Under the rice hopper of a table-top machine lies a bay with gears and electronics. It needs a roof that sends spilt rice, drips and condensed steam to the washable zone in front.

Positions are (y, z) in mm from the turntable's axis and the bench.

- Hopper underside: rises at 45° from (78, 237), for 145. The hopper spans x ±66.
- Front wall of the bay: top edge at z 241, from y 87 to 88.2. Spills must land ahead of it. A bead of sealant closes the gap between it and the roof.
- Side walls: inner faces at x ±81, with sealed grooves 3 deep between ribs that reach in to x ±78. The grooves end at y 247.
- The lid's rear seam, at y 249, may leak. The back cover's inner face is at y 257, and its top leaves room up to z 333.
- Two 3 mm cables pass through at x -71, at (110, 267) and (120, 277), and must be sealed.
- No load beyond a wiping hand. 300 a year.

The roof is one constant section across the machine, so at 300 a year a bent sheet saves a mould. ABS, 1.5 thick, is cut by laser and bent hot along two lines.

The front part runs parallel to the hopper, 1 below it, at 45°. Its foot ends at about y 82, 5 ahead of the bay's wall, so drips fall on the washable side. At z 315 the sheet bends to a roof that still falls 3° forward, enough to drain. The knee has an inside radius of 12. Cooked rice won't slide at 3°, nor pass the 1 mm under the hopper; it stays on the roof until it is wiped off, with lid and hopper out. So for rice the roof misses the brief. A steeper one wouldn't help: the hopper passes 3.5 from the front wall's edge, which beside the 1.5 sheet leaves a gap of 2 at most, less than a cooked grain. The cleaning instructions must therefore have the roof wiped toward the front each time the hopper is out.

Behind the lid's seam the sheet turns up to z 332. Water from the seam lands ahead of this upstand and runs forward. The grooves end 2 short of the seam, so a bead of sealant, 2 high, runs on along both sides of the roof to the upstand and keeps this water from the open edges. The upstand's back is at y 256, 1 clear of the cover.

It is 161.2 wide, so each edge lies 2.6 deep in its groove, with 0.4 left for sealant. Two 6 mm holes take grommets for the cables.

The model, in OpenSCAD:

```openscad
// Bay guard. Sealed to the side walls and the bay's front wall, it keeps rice, drips and steam out of the drive bay, and is wiped clean with lid and hopper off.

$fn = 96;

HALF_W = 85;
BACK_Y = 260;
PANEL_T = 4;
INNER_X = HALF_W - PANEL_T;
WALL = 3;
BACK_PLATE_Y = 79;
HOPPER_Z = 237;
CHUTE_Y = BACK_PLATE_Y - 1;
CHUTE_ANGLE = 45;

// roof of the drive bay, under the hopper
GUARD_T = 1.5;
GUARD_R = 12;
GUARD_GAP = 1;
GUARD_START = 3;
GUARD_Z = 315;

// it drains to the front, from an upstand behind the lid's rear seam
GUARD_FALL = 3;
GUARD_END_Y = BACK_Y - WALL - 1;
UPSTAND_Z = 332;
UPSTAND_R = 3;

GROMMET_X = -71;
GROMMETS_UP = [44, 58];
GROMMET_HOLE = 6;

// The point at that distance and angle from centre.
function toward(centre, distance, angle) = centre + distance * [cos(angle), sin(angle)];

function xy(p) = [p[0], p[1]];
function unit(v) = v / norm(v);

// Points of the arc that rounds corner p between its neighbours a and b.
function arc(a, p, b, radius) =
    let (
        u = unit(a - p),
        v = unit(b - p),
        half = acos(u * v) / 2,
        centre = p + unit(u + v) * radius / sin(half),
        from = p + u * radius / tan(half) - centre,
        start = atan2(from[1], from[0]),
        sweep = sign(cross(-u, v)) * (180 - 2 * half),
        steps = ceil($fn * abs(sweep) / 360)
    )
    [for (i = [0:steps]) toward(centre, radius, start + sweep * i / steps)];

// The outline of a polygon of [x, y] or [x, y, radius] corners.
function rounded(corners) =
    let (n = len(corners))
    [for (i = [0:n - 1])
        each len(corners[i]) == 2
            ? [corners[i]]
            : arc(xy(corners[(i + n - 1) % n]), xy(corners[i]), xy(corners[(i + 1) % n]), corners[i][2])];

LID_X = INNER_X - 0.4;

// [y, z] of a point that lies so far up the hopper's slope and so far above its underside.
function on_chute(along, above) =
    toward(toward([CHUTE_Y, HOPPER_Z], along, CHUTE_ANGLE), above, CHUTE_ANGLE + 90);

// How far up the hopper's slope a line that far above its underside reaches z.
function up_to(z, above) = (z - on_chute(0, above)[1]) / sin(CHUTE_ANGLE);

GUARD_BEND = CHUTE_ANGLE - GUARD_FALL;
GUARD_KNEE_UP = up_to(GUARD_Z, -GUARD_GAP);

// Foot, knee, rear corner and upstand's end in [y, z] of a line that runs so far above the bay guard's top.
function guard_line(above, end_y, radius) =
    let (knee = on_chute(GUARD_KNEE_UP + above * tan(GUARD_BEND / 2), above - GUARD_GAP))
    [
        on_chute(GUARD_START, above - GUARD_GAP),
        [knee[0], knee[1], GUARD_R + GUARD_T + above],
        [end_y, knee[1] + (end_y - knee[0]) * tan(GUARD_FALL), radius],
        [end_y, UPSTAND_Z]
    ];

// In the middle of the bay guard's wall at a grommet, with z toward the hopper.
module on_guard(up) {
    p = on_chute(up, -GUARD_GAP - GUARD_T / 2);
    translate([GROMMET_X, p[0], p[1]])
        rotate([CHUTE_ANGLE, 0, 0])
            children();
}

top = guard_line(0, GUARD_END_Y - GUARD_T, UPSTAND_R);
bottom = guard_line(-GUARD_T, GUARD_END_Y, UPSTAND_R + GUARD_T);

module guard() {
    difference() {
        rotate([90, 0, 90])
            linear_extrude(height = 2 * LID_X, center = true)
                polygon(rounded(concat(top, [for (i = [3:-1:0]) bottom[i]])));
        for (up = GROMMETS_UP)
            on_guard(up)
                cylinder(h = 2 * GUARD_T, d = GROMMET_HOLE, center = true);
    }
}

guard();
```
